- Soft cover for one half of a carrying bar on a pool cleaner, held with a wet hand.
- The bar is made of two half-round ASA shells, 16 mm across together. They are joined at a flat seam after they have been covered.
- Datum: the bar's axis at mid-length. The axis bows outward at 900 mm radius.
- Harder end pieces begin 62 mm to each side, at planes turned 35° from square. They are 19.6 mm across there.
- The nearest edge of the robot's body is 27 mm from the axis. Fingers need 17 mm between it and the grip.
- The hand pulls with up to 170 N on the whole bar.
- Chlorinated water, sun cream, full sun.
- 80,000 halves a year.

Finger room sets the outside. With 27 mm to the body and 17 mm for fingers, the radius can't exceed 10 mm. I make it 9.5, a bar of 19 mm, which leaves a skin of 1.5 mm over the 16 mm core.

A loose sleeve would creep under a wet pull of 170 N, and it could not pass the end pieces. So TPE is moulded over each half shell before the halves are joined, and the bond holds it. The cover is an even half tube that ends flat at the seam, where the second half meets it.

The ends follow the 35° planes, so they butt against the end pieces. These stand 0.3 mm proud of the grip, which leaves no edge to peel at. The even thickness lets the thin skin fill and cool alike along the bow.

The model, in build123d:

```python
"""Grip. The datum, the bar's axis at mid-length, lies at y = 228.5; y points outward from the robot, and z = 0 is the seam."""

import math
from build123d import *

GRIP_Y = 228.5
GRIP_X = 62
GRIP_BOW = 900
GRIP_D = 19
GRIP_MITRE = 35
GRIP_T = 1.5


def polar(r, degrees):
    return r * math.cos(math.radians(degrees)), r * math.sin(math.radians(degrees))


def outline(points, plane=Plane.XY):
    """A polygon on a plane; a third number rounds that corner."""
    face = Face(Wire.make_polygon([p[:2] for p in points]))
    for x, y, r in (p for p in points if len(p) > 2):
        face = face.fillet_2d(r, [min(face.vertices(), key=lambda v: math.hypot(v.X - x, v.Y - y))])
    return plane * (face if face.normal_at().Z > 0 else -face)


GRIP_TURN = math.degrees(math.asin(GRIP_X / GRIP_BOW))


def station(x, y, heading):
    return Plane((x, y, 0), x_dir=polar(1, 90 - heading), z_dir=polar(1, -heading))


def grip_end(past=0):
    """The mitre between grip and end piece, or a plane so far past it."""
    y, x = polar(GRIP_BOW, GRIP_TURN)
    return station(x, GRIP_Y - GRIP_BOW + y, GRIP_MITRE).offset(past)


def between_mitres(past=0):
    half = [grip_end(past).from_local_coords((y, 0)) for y in (-30, 30)]
    return Solid.extrude(outline([(p.X, p.Y) for p in half] + [(-p.X, p.Y) for p in half[::-1]], Plane.XY.offset(-20)), (0, 0, 50))


def grip_bar(d, past=0):
    turn = 1.5 * GRIP_TURN
    y, x = polar(GRIP_BOW, turn)
    bar = Solid.revolve(Face(Wire.make_circle(d / 2, station(x, GRIP_Y - GRIP_BOW + y, turn))), 2 * turn, Axis((0, GRIP_Y - GRIP_BOW, 0), (0, 0, 1)))
    return (bar & between_mitres(past)).solid()


with BuildPart() as grip:
    add(grip_bar(GRIP_D))
    add(grip_bar(GRIP_D - 2 * GRIP_T, 1), mode=Mode.SUBTRACT)
    split(bisect_by=Plane.XY)

result = grip.part
```
